In a spray gun's air valve, this part is the valve seat, guides the stem and squeezes the stem's seal. Distances run rearward from the floor of the valve's bore.

The PTFE seal fills the first 3 mm. The bore is 6.5 mm to 10.4 mm, opens to 10 mm at 11.5 mm, and is M12×1 from 20.5 mm to the open rear. A 4.2 mm outlet crosses its axis at 9 mm and leans 15° rearward, so that it leaves the wall at 9.9 mm.

A 3 mm stem slides through and carries an acetal poppet, 8 mm across with a 90° cone, which must close at 24 mm. A 6 mm seat keeps the trigger light. Air at up to 6 bar comes from behind; none may pass round the outside when shut. Open, the way needs at least 14 mm².

The seal wants only 0.15 Nm, set from the rear, and the part must come out for service. 50,000 a year.

One turned brass piece does all three jobs, with thread, seat and guide cut in one chucking so that the poppet lands squarely.

The 6.4 mm nose presses the seal, and a 3.1 mm bore guides the stem. Behind the guide the bore opens to 5.5 mm, leaving 16.7 mm² round the stem. Air leaves through a 3.5 mm cross hole and flows forward round a 4.6 mm waist, which leaves 16.6 mm² in the 6.5 mm bore, to the outlet.

A groove of 8.4 mm in the 10 mm bore squeezes a 1 mm O-ring to 0.8 mm and shuts the way round the outside. The M12×1 thread sits behind it, so the O-ring never has to seal on threads. The seat is 6 mm across, sunk 2 mm below the rear end in an 8.8 mm recess that clears the poppet. A slot 2 mm wide and 1.5 mm deep takes a flat screwdriver.

The model, in OpenSCAD:

```openscad
// Stem bush. The poppet's seat and the stem's gland in one: with stem and poppet drawn out, a screwdriver in its slot nips the stem seal, or takes the bush out.
//
// z runs rearward, and the floor of the valve's bore lies at z = 14.5.

$fn = 96;

PLAY = 0.1;  // of sliding fits
DRILL_CONE = 0.3;  // height of a 118 degree point, in diameters
VALVE_THREAD = [12, 1];
FLOOR_X = 14.5;
GLAND_D = 6.5;
BUSH_D = 10;
STEM_D = 3;
SEAT_X = 38.5;
SEAT_D = 6;
THROAT_D = 5.5;
STEM_SEAL_L = 3;
// stem bush: diameter, from, to
BUSH_WAIST = [4.6, 19, 26];
BUSH_NECK = [7, 26, 30.3];
BUSH_GROOVE = [8.4, 31, 32.5];
BUSH_SCREW = [36.5, 40.5];
BUSH_RIM = 8.8;
OUTLET_X = 28.4;
OUTLET_D = 3.5;
BUSH_SLOT = [2, 1.5];  // width and depth, for a 1.6 x 10 screwdriver to ISO 2380

function core_d(thread) = thread[0] - thread[1];

function relief_d(thread) = round(10 * (thread[0] - 1.4 * thread[1])) / 10;

// A body of revolution about z, from [diameter, z] with z rising.
module turned(outside, inside) {
    points = concat(outside, [for (i = [len(inside) - 1 : -1 : 0]) inside[i]]);
    rotate_extrude()
        polygon([for (p = points) [p[0] / 2, p[1]]]);
}

GLAND_X = FLOOR_X + STEM_SEAL_L;
BUSH_STEPS = [
    [GLAND_D - PLAY, GLAND_X, BUSH_WAIST[1]],
    BUSH_WAIST,
    BUSH_NECK,
    [BUSH_D - PLAY, BUSH_NECK[2], BUSH_GROOVE[1]],
    BUSH_GROOVE,
    [BUSH_D - PLAY, BUSH_GROOVE[2], BUSH_SCREW[0]]
];
BUSH_HEAD = [
    [relief_d(VALVE_THREAD), BUSH_SCREW[0]],
    [VALVE_THREAD[0], BUSH_SCREW[0] + 0.7],
    [VALVE_THREAD[0], BUSH_SCREW[1] - 0.5],
    [core_d(VALVE_THREAD), BUSH_SCREW[1]]
];
STEM_BUSH_IN = [
    [STEM_D + PLAY, GLAND_X],
    [STEM_D + PLAY, OUTLET_X - DRILL_CONE * (THROAT_D - STEM_D - PLAY)],
    [THROAT_D, OUTLET_X],
    [THROAT_D, SEAT_X - (SEAT_D - THROAT_D) / 2],
    [SEAT_D, SEAT_X],
    [BUSH_RIM, SEAT_X],
    [BUSH_RIM, BUSH_SCREW[1]]
];

module outlet() {
    translate([0, 0, OUTLET_X])
        rotate([0, 90, 0])
            cylinder(d = OUTLET_D, h = BUSH_D, center = true);
}

module slot() {
    translate([0, 0, BUSH_SCREW[1]])
        cube([BUSH_SLOT[0], 2 * BUSH_D, 2 * BUSH_SLOT[1]], center = true);
}

module bush() {
    difference() {
        turned(concat([for (s = BUSH_STEPS) for (x = [s[1], s[2]]) [s[0], x]], BUSH_HEAD), STEM_BUSH_IN);
        outlet();
        slot();
    }
}

bush();
```
